Two hundred times a year, a bundle of twelve motor cables is drawn up through a fixed steel tube in a robot's waist, and there it twists up to 165° each way for years. This part keeps the cables off the steel and its edges. The tube's bore is 52 mm and runs from z = −5 to z = 172 mm, the bundle needs a 45 mm passage, and the part goes in from the top; a seal of 60 mm bore must still slide down over the top end afterwards.

The cables rub rather than press, so the surface matters more than strength. Acetal is slippery, hard-wearing and easy to turn, and 200 pieces don't pay for a mould.

A 47 mm bore gives the bundle 2 mm to spare and leaves a wall of about 2 mm. The liner stands 4 mm out of the steel at both ends, so no cable can lie on a steel edge, and the upper mouth has a 1.5 mm chamfer. At the lower end the wall is 2.1 mm thick, and that chamfer with a 0.5 mm one outside would leave a rim only 0.1 mm wide, a sharp edge just where the cables are drawn in. Both corners there are rounded to a 1 mm radius instead, which makes the end almost a half circle.

Only the top 20 mm is a press fit, at 52.1 mm. Below that the outside is 51.2 mm, so the long part drops in freely and only the last stretch needs force. A collar at the top sets the depth. It is 59 mm across, just small enough for the seal to pass.

The model, in CadQuery:

```python
"""Tube liner."""

import cadquery as cq

LEAD_IN = 0.5  # chamfer on seats, spigots and shaft ends

CARRIER_Z = 160
BASE_TOP_T = 22
TUBE_OD = 60
TUBE_ID = 52
TUBE_FLANGE_T = 5
TUBE_TOP = 310
TUBE_Z = CARRIER_Z - BASE_TOP_T
LINER_ID, LINER_COLLAR = 47, 4  # a plastic liner keeps the harness off the steel, and stands out at both ends
TUBE_L = TUBE_TOP - TUBE_Z
END_R = 1  # on both corners of the lower end, where two chamfers would leave a sharp rim

bottom = -TUBE_FLANGE_T - LINER_COLLAR
top = TUBE_L + LINER_COLLAR
body_r = (TUBE_ID - 0.8) / 2
seat_r = (TUBE_ID + 0.1) / 2
collar_r = (TUBE_OD - 1) / 2
bore_r = LINER_ID / 2
seat_lead = seat_r - body_r - 0.2  # the step up to the seat is too low for a full lead-in
bore_lead = 1.5

profile = [
    (bore_r, bottom),
    (body_r, bottom),
    (body_r, TUBE_L - 20),
    (seat_r - seat_lead, TUBE_L - 20),
    (seat_r, TUBE_L - 20 + seat_lead),
    (seat_r, TUBE_L),
    (collar_r - LEAD_IN, TUBE_L),
    (collar_r, TUBE_L + LEAD_IN),
    (collar_r, top - LEAD_IN),
    (collar_r - LEAD_IN, top),
    (bore_r + bore_lead, top),
    (bore_r, top - bore_lead),
]

result = (
    cq.Workplane("XZ")
    .polyline(profile)
    .close()
    .revolve(360, (0, 0, 0), (0, 1, 0))
    .faces("<Z")
    .edges()
    .fillet(END_R)
)
```
